A 150 mm wafer, 0.675 thick, lies in this part on a sliding tray and is put in with tweezers. Only its outer 3 mm may be touched. Its 57.5 flat, 69.3 from the axis, must face right. From the tray's top face, the wafer's underside must lie 5.7 up, because a lid's clamp is set to that height.

The clamp's four fingers are 8 wide and stand at right, rear, left and front, reaching in to 73 from the axis, and to 67 at the flat; with no wafer they drop to 5. The lid surrounds the part with a bore of 159. The tray is open inside 140 and has M2 screws, 3.15 long above its face, at radius 74.5, at 22.5° and every 90°. If a hand lifts the tray against the one above, screw heads 0.9 high there must not reach the wafer.

The wafer rests on its edge, so the part is a ring, 155 outside and 140 inside, turned from 6061 tube and hard anodised against wear.

The ledge starts at 145 diameter. In a pocket of 150.6 the wafer can shift 0.3, so at most 2.8 of its edge is touched. Below the ledge the bore slopes away. The rim goes up to 8, which is 1.6 above the wafer, and a lifted tray meets the one above with its rim while the heads stay 0.7 off the wafer. A 1.8 chamfer inside the rim centres the wafer as it is lowered.

Pocket and gaps are milled. Gaps 16 wide, cut down to 4.1, let the fingers drop and the tweezers get under. At the flat the gap is 44 wide and leaves two keys, 69.8 from the axis, that orient it. The M2 threads are blind, with 1.3 left under the ledge. Eight 2.5 holes run through the wall low down.

The model, in build123d:

```python
"""Wafer seat."""

from build123d import *

CORE = {2: 1.6, 2.5: 2.05, 3: 2.5, 4: 3.3}  # tap drills
CLEAR = {2: 2.4, 2.5: 2.7, 3: 3.4, 4: 4.5}  # clearance holes
OPENING = 140
SEAT_D, BORE_H, VENT_D, VENT_Z, VENTS = 155, 4.3, 2.5, 2, 8
NEST_D, NEST_FLAT, NEST_R = 150.6, 69.8, 4  # wafer pocket 150, for a SEMI M1 wafer with its 57.5 flat to the right
SEAT_H, NEST_LEAD = 8, 1.8  # the rim's cone centres the wafer
LEDGE_D, LEDGE_Z = 145, 5.7  # the wafer lies on its outer 2.5
RIM_GAP, FLAT_GAP, GAP_Z = 16, 44, 4.1  # let the clamp's fingers in, and tweezers under the wafer
SEAT_HOLES = [tuple(p.position)[:2] for p in PolarLocations(74.5, 4, 22.5)]
SEAT_THREAD, SEAT_DRILL = 3.8, 4.4  # blind
FINGERS = 4
FROM_X = (Align.MIN, Align.CENTER)
ON_BASE = (Align.CENTER, Align.CENTER, Align.MIN)


def facing(point, normal):
    """A place whose z axis points along normal."""
    return Plane(origin=point, z_dir=normal).location


def nest_outline():
    with BuildSketch() as nest:
        Circle(NEST_D / 2)
        split(bisect_by=Plane.YZ.offset(NEST_FLAT), keep=Keep.BOTTOM)
        fillet(nest.vertices(), NEST_R)
    return nest.sketch


with BuildPart() as seat:
    Cylinder(SEAT_D / 2, SEAT_H, align=ON_BASE)
    with BuildSketch(Plane.XY.offset(LEDGE_Z)):
        add(nest_outline())
    extrude(amount=SEAT_H, mode=Mode.SUBTRACT)
    chamfer(seat.faces().sort_by(Axis.Z)[-1].inner_wires()[0].edges(), NEST_LEAD)
    with BuildSketch(Plane.XZ):
        Polygon((0, 0), (OPENING / 2, 0), (OPENING / 2, BORE_H), (LEDGE_D / 2, LEDGE_Z), (LEDGE_D / 2, SEAT_H), (0, SEAT_H), align=None)
    revolve(mode=Mode.SUBTRACT)
    with BuildSketch(Plane.XY.offset(GAP_Z)):
        with PolarLocations(NEST_D / 2, FINGERS):
            Rectangle(RIM_GAP, RIM_GAP)
        Rectangle(SEAT_D, FLAT_GAP, align=FROM_X)
    extrude(amount=SEAT_H, mode=Mode.SUBTRACT)
    with Locations(*SEAT_HOLES), Locations(Rot(180, 0, 0)):
        Hole(CORE[2] / 2, SEAT_DRILL)
        CounterSinkHole(2 / 2, CLEAR[2] / 2, SEAT_THREAD, counter_sink_angle=90)
    with PolarLocations(SEAT_D / 2, VENTS), Locations(facing((0, 0, VENT_Z), (1, 0, 0))):
        Hole(VENT_D / 2, SEAT_D - OPENING)

result = seat.part
```
